Design the guide through which an unloader spindle leaves a pump head. The datum is the head's side face. The port has a 17 mm smooth mouth, 3 mm deep, then M16 x 1.5 to 14 mm. Inside, the spindle's 11 mm piston rests against this part 12 mm deep, and moves 2.5 mm further in. Its 8 mm stem comes out through the part; the stem's O-ring works from 0.5 mm inside the face to 4 mm outside it. A 2.5 x 12 mm pin crosses the stem 4.3 mm outward of the piston, and must keep it from turning. Outside, a spring of 16 mm inside diameter stands on a setting nut, M16 x 1.5, 8 mm high. The spring's foot is at 18 mm, adjustable 1.5 mm each way, and its far end at 58 mm. The knob's nut comes in to 43.5 mm. Water at 200 bar acts inside. Yearly need: 20,000.

Pressure pushes the part out over the 17 mm mouth less the 8 mm stem: 177 mm² x 20 MPa = 3.5 kN. An M16 thread in brass takes it, and brass runs well against the steel stem. It is turned from 24 mm hexagon bar, whose flats serve the spanner and whose shoulder stops on the head. An O-ring in the 13.8 mm relief seals the mouth.

The inner end has a slot 3 mm wide and 6 mm deep for the pin, which slides in it but cannot turn. Past the slot the bore narrows from 9 mm through a lead-in to 8 mm H7, so the stem's ring enters unhurt and then works on a reamed wall.

Outside the hexagon a second M16 x 1.5 thread carries the setting nut. The hexagon ends at 8 mm, so the nut can reach its lowest place. Beyond it a 14 mm tube runs to 38 mm, guiding the spring outside and the stem inside, and clear of the knob's nut.

CAD program (OpenSCAD, mm):

```openscad
// Unloader gland. z = 0 is its inner end, 12 mm inside the head's side face; z points out of the head.

$fn = 96;

SPINDLE_D = 8;
SLOT_W = 3;
SLOT_DEEP = 6;
GLAND_L = 30;
SET_RANGE = 1.5;
THREAD_D = 16;
PITCH = 1.5;
RELIEF_D = 13.8;
HEX_AF = 24;
NOSE_D = 14;
TOTAL_L = 50;

chamfer = 0.7 * PITCH;
thread_end = GLAND_L - SET_RANGE;
eps = 0.01;

// The 30 degree lead-in by which a seal enters a bore of d.
function lead(d, start, side = 0.5) =
    [[d / 2 + side, start], [d / 2, start + side / tan(30)]];

// (radius, z) points, revolved about z.
module spun(points) {
    rotate_extrude() polygon(points);
}

difference() {
    union() {
        // turned outside, its ends chamfered
        spun([
            [0, 0],
            [THREAD_D / 2 - chamfer, 0],
            [THREAD_D / 2, chamfer],
            [THREAD_D / 2, 9],
            [RELIEF_D / 2, 9],
            [RELIEF_D / 2, 22.5],
            [THREAD_D / 2, 22.5],
            [THREAD_D / 2, thread_end],
            [NOSE_D / 2, thread_end + 1],
            [NOSE_D / 2, TOTAL_L - 0.3],
            [NOSE_D / 2 - 0.3, TOTAL_L],
            [0, TOTAL_L],
        ]);

        // hexagon
        translate([0, 0, 12])
            cylinder(d = HEX_AF / cos(30), h = 8, $fn = 6);
    }

    // spindle bore
    spun([
        [0, -eps],
        [(SPINDLE_D + 1) / 2, -eps],
        [(SPINDLE_D + 1) / 2, SLOT_DEEP + 1],
        each lead(SPINDLE_D, SLOT_DEEP + 1, 0.4),
        [SPINDLE_D / 2, TOTAL_L + eps],
        [0, TOTAL_L + eps],
    ]);

    // slot for the spindle's pin
    translate([-10, -SLOT_W / 2, -eps])
        cube([20, SLOT_W, SLOT_DEEP + eps]);
}
```
